In a screw-together toy, a leg's cover panel is held 3.5 mm off the leg at its lower bolt by a bracket. At the upper bolt nothing fills that space, and tightening would pull the panel in. A small piece goes there.

- It fills 3.5 mm between the panel's back and a flat bracket, 20 mm wide.
- An 8 mm bolt passes through, with a 14.5 mm head.
- The clamp is about 60 N.
- A child threads it on by hand, either way round.
- The same piece also goes directly under a bolt head on the robot's brow.

Three per robot make 300,000 a year, at the lowest possible cost.

A plain ring does it. The height is the 3.5 mm of the space, and the bore of 8.5 mm slips over the bolt. The outside is 13 mm, a little smaller than the bolt's head, so it stays hidden beneath it and within the bracket's width.

That leaves a wall of 2.25 mm. Between its chamfers each end face has π/4 × (12.4² − 9.1²) = 56 mm², so 60 N presses with only 1.1 MPa, and ABS will not creep noticeably.

Inside and outside lean the same way by 0.6 degrees, which keeps the wall even and lets the ring leave a two-plate mould parted at its widest line, 0.3 mm in from the wide end, where the outer chamfer starts. A 0.3 mm chamfer on every edge takes off the sharpness and helps the bolt in from both sides.

The part in build123d (millimetres):

```python
"""Short spacer."""

from math import radians, tan
from build123d import *

HOLE_D = 8.5
DRAFT = 0.6
SPACER_D = 13
SPACER_EDGE = 0.3
WEB = 2
RIB_H = 1.5
DEPTH = WEB + RIB_H
height = DEPTH

with BuildPart() as part:
    with BuildSketch(Plane.XZ):
        slope = height * tan(radians(DRAFT))
        Polygon((HOLE_D / 2, 0), (SPACER_D / 2, 0), (SPACER_D / 2 - slope, height), (HOLE_D / 2 - slope, height), align=None)
    revolve(axis=Axis.Z)
    chamfer(part.edges().filter_by(GeomType.CIRCLE), SPACER_EDGE)

result = part.part
```
